- Lies behind the end turns of a servo stator and joins twelve coils to three supply leads. 4,000 a year.
- Datum: motor axis; angles from the middle of tooth 1, anticlockwise as seen from behind.
- Circuit: three phases in star, each of four coils in series, at every third tooth.
- Coil ends: 24 wires, 0.6 mm, parallel to the axis on a 22.5 mm radius, at 7.5° and every 15° after.
- Supply leads: three, 1.5 mm over their insulation, stripped at the end. They arrive side by side at 37.5°, 25.9 mm out and 4.7 mm apart.
- It rests on twelve plastic posts, 26.6 to 27.9 mm from the axis, each 3 mm wide and in line with the middle of a tooth.
- Two plastic lead ducts stand on its back, at 37.5° and 142.5°. Their feet are 13.6 mm wide and lie 24.1 to 26.8 mm out.
- Around it: an earthed housing bore of 60.3 mm, and two 1.3 mm leads of a thermal switch, which pass its edge on either side of 142.5°, 29.25 mm from the axis. Inside it: a 14 mm shaft, and resin that must cover its inner edge down to a 30 mm bore.
- 230 V, 4.5 A at stall, 15.5 A in peaks, about 120 °C, potted in epoxy.

Twenty-four wire ends joined by hand would take long and invite mistakes. A printed board gives each wire its own hole, so the fitter lowers it over the ends and solders. FR4, 1.6 mm thick, is etched, drilled and routed to a ring.

A bare drilled ring would join nothing, so both faces carry the circuit in 70 µm copper, with plated holes, pads 2.2 mm across and tracks 2 mm wide. That is 0.14 mm² of copper, which warms by about 5 °C at 4.5 A. In places three tracks pass side by side, and on one face they would cross. Phase U and the tracks from the leads run outside the coil holes on the front, V inside them on the front, and W and the star point inside them on the rear. The tracks keep at least 0.8 mm from other pads, enough under resin for the 325 V peak of 230 V, and clear of the posts and ducts. The circuit needs all twelve coils wound the same way.

The coil holes are 0.9 mm for 0.6 mm wire, which lets all 24 ends find their places together. The three lead holes are 1.3 mm, for the stripped ends. The one at 27.2° overlaps the top of the post at 30° by 0.3 mm. Wire or solder standing out there would hold the ring off its post, so the leads end flush with the front face and are soldered from behind before the ring goes on, and any solder that comes through is trimmed level. The pad itself stands 0.07 mm proud of the bare board, a gap that resin fills at the other posts.

The outside is 56 mm. It covers the posts and carries the ducts' feet, leaves 1 mm of board outside the outer lead holes, and keeps the edge 2.15 mm from the earthed housing, a gap that resin fills. The thermal switch's leads run through this gap, 0.6 mm from the edge, so the ring has no room to grow. The 31 mm bore lies 0.5 mm behind the resin's surface, so the inner edge is covered too.

The model, in CadQuery:

```python
"""Connection ring. z = 0 is the front face, which rests on the posts; z points to the rear, and x to the middle of tooth 1."""

import math

import cadquery as cq

SLOTS = 12
COIL_END_R = 22.5
TOOTH_STEP = 360 / SLOTS
BOARD_D, BOARD_BORE, BOARD_T = 56, 31, 1.6
COIL_END_HOLE, LEAD_HOLE, LEAD_PAD_X, LEAD_PAD_PITCH = 0.9, 1.3, 25.9, 4.7  # lead pads 2.2 across keep their copper 2.7 from the housing
COIL_END_TURN = TOOTH_STEP / 4
PHASE_TEETH = {"U": 0, "V": 1, "W": 2}  # first coil of each phase; the others follow at every third tooth
MOTOR_DUCT_TURN = PHASE_TEETH["V"] * TOOTH_STEP + COIL_END_TURN

# Copper on both faces, within the board's thickness; the holes are plated, and their sizes are the finished ones
COPPER_T, TRACK_W, PAD_D = 0.07, 2, 2.2
INNER_TRACK_R, OUTER_TRACK_R = 19.5, 25.4  # inside and outside the coil holes, at least 0.8 from other pads
FEEDS = [tooth * TOOTH_STEP + COIL_END_TURN for tooth in PHASE_TEETH.values()]  # coil ends that take the leads
FEED_TRACKS = [(FEEDS[0], MOTOR_DUCT_TURN - 10), (MOTOR_DUCT_TURN + 10, FEEDS[2])]  # the middle lead lies straight behind its coil end
STAR = [(tooth + 3) * TOOTH_STEP - COIL_END_TURN for tooth in PHASE_TEETH.values()]  # coil ends that meet in the star point


def turned(point, turn):
    x, y = point
    c, s = math.cos(math.radians(turn)), math.sin(math.radians(turn))
    return (x * c - y * s, x * s + y * c)


def links(phase):
    """(start, end) of the three tracks that put a phase's four coils in series."""
    first = PHASE_TEETH[phase]
    return [(tooth * TOOTH_STEP + COIL_END_TURN, (tooth + 3) * TOOTH_STEP - COIL_END_TURN) for tooth in range(first + 3, first + SLOTS, 3)]


def arc_track(r, start, end):
    """Copper along one arc, with round ends."""
    inner, outer, middle = r - TRACK_W / 2, r + TRACK_W / 2, (start + end) / 2
    return (
        cq.Workplane("XY")
        .moveTo(*turned((outer, 0), start))
        .threePointArc(turned((outer, 0), middle), turned((outer, 0), end))
        .threePointArc(turned((r, TRACK_W / 2), end), turned((inner, 0), end))
        .threePointArc(turned((inner, 0), middle), turned((inner, 0), start))
        .threePointArc(turned((r, -TRACK_W / 2), start), turned((outer, 0), start))
        .close()
        .extrude(COPPER_T)
    )


def tracks(r, arcs, holes):
    """Copper along arcs of that radius, with a spoke to the coil hole at each of the angles in holes."""
    copper = (
        cq.Workplane("XY")
        .pushPoints([turned((r, 0), turn) for turn in holes])
        .circle(PAD_D / 2)  # rounds the corner
        .extrude(COPPER_T)
    )
    for start, end in arcs:
        copper = copper.union(arc_track(r, start, end))
    for turn in holes:
        spoke = (
            cq.Workplane("XY")
            .center((r + COIL_END_R) / 2, 0)
            .rect(abs(r - COIL_END_R), TRACK_W)
            .extrude(COPPER_T)
            .rotate((0, 0, 0), (0, 0, 1), turn)
        )
        copper = copper.union(spoke)
    return copper


def at_holes(coil_end_d, lead_d, height):
    """Cylinders at all coil end holes and lead holes."""
    coil_ends = (
        cq.Workplane("XY")
        .polarArray(COIL_END_R, COIL_END_TURN, 360, 2 * SLOTS)
        .circle(coil_end_d / 2)
        .extrude(height)
    )
    leads = (
        cq.Workplane("XY")
        .pushPoints([turned(pad, MOTOR_DUCT_TURN) for pad in LEAD_PADS])
        .circle(lead_d / 2)
        .extrude(height)
    )
    return coil_ends.union(leads)


LEAD_PADS = [(LEAD_PAD_X, n * LEAD_PAD_PITCH) for n in (-1, 0, 1)]
FRONT_COPPER = [tracks(OUTER_TRACK_R, FEED_TRACKS + links("U"), [*FEEDS, *sum(links("U"), ())]), tracks(INNER_TRACK_R, links("V"), sum(links("V"), ()))]
REAR_COPPER = [tracks(INNER_TRACK_R, [(STAR[0], STAR[-1]), *links("W")], [*STAR, *sum(links("W"), ())])]

# The bare board between the two layers of copper
board = (
    cq.Workplane("XY", origin=(0, 0, COPPER_T))
    .circle(BOARD_D / 2)
    .circle(BOARD_BORE / 2)
    .extrude(BOARD_T - 2 * COPPER_T)
)

for z, copper in ((0, FRONT_COPPER), (BOARD_T - COPPER_T, REAR_COPPER)):
    layer = at_holes(PAD_D, PAD_D, COPPER_T)
    for lane in copper:
        layer = layer.union(lane)
    board = board.union(layer.translate((0, 0, z)))

board = board.cut(at_holes(COIL_END_HOLE, LEAD_HOLE, BOARD_T))

result = board
```
